A bait boat needs 2,000 hinge pins a year for the tray that tips its bait overboard. Measured from the middle of the pin, the tray's plastic lugs, bored 6.2 mm, lie at 24.7 to 27.7 mm on both sides, and steel ears 1.5 mm thick, bored 6.3 mm, at 28.5 to 30 mm. The starboard ear's hole has a flat 2.4 mm from the axis. Clips to DIN 6799, size 4 and 0.7 mm thick, secure both ends. The pin is pushed in from one side, works wet and carries up to 40 N across its axis; it should not turn in the thin ears.

Rotation belongs in the tray's lugs, which are twice as wide as the ears, so I key the pin to the starboard ear. A flat 2.2 mm from the axis runs 6 mm in from that end, just past the ear's inner face. The clip's groove is 4 mm across, so its floor lies deeper than the flat and stays whole.

The pin is 6 mm bright bar in 303 stainless, turned at the ends only. Each lug passes 20 N to an ear about 3 mm away: 61 N mm on a section of 21 mm³ is 3 MPa.

Both grooves are 0.75 mm wide and begin 30.3 mm from the middle, which leaves 0.3 mm of play outside each ear. At 68 mm long the pin keeps 3 mm of metal beyond each groove. Chamfers of 0.5 mm help it find the holes.

The part in FreeCAD (millimetres):

```python
"""Tipper pin."""

import FreeCAD as App
import Part
from FreeCAD import Vector

TIP_PIN_D = 6
TIP_PIN_L = 68
BRACKET_T = 1.5
BRACKET_W = 60
PIN_FLAT = 2.2


def turned(points):
    """A solid of revolution about Z from its outline of (radius, height)."""
    outline = [Vector(x, 0, z) for x, z in points]
    face = Part.Face(Part.makePolygon(outline + outline[:1]))
    return face.revolve(Vector(0, 0, 0), Vector(0, 0, 1), 360)


CLIP_GROOVE = (4, 0.75, BRACKET_W / 2 + 0.3)  # DIN 6799 4: diameter, width, and where it begins
PIN_FLAT_L = (TIP_PIN_L - BRACKET_W) / 2 + BRACKET_T + 0.5

r, end, (groove, width, start) = TIP_PIN_D / 2, TIP_PIN_L / 2, CLIP_GROOVE
half = [(r, start), (groove / 2, start), (groove / 2, start + width), (r, start + width), (r, end - 0.5), (r - 0.5, end), (0, end)]
pin = turned([(x, -z) for x, z in reversed(half)] + half)
pin = pin.cut(Part.makeBox(r, 2 * r, PIN_FLAT_L, Vector(PIN_FLAT, -r, -end)))

result = pin
Part.show(result)
```
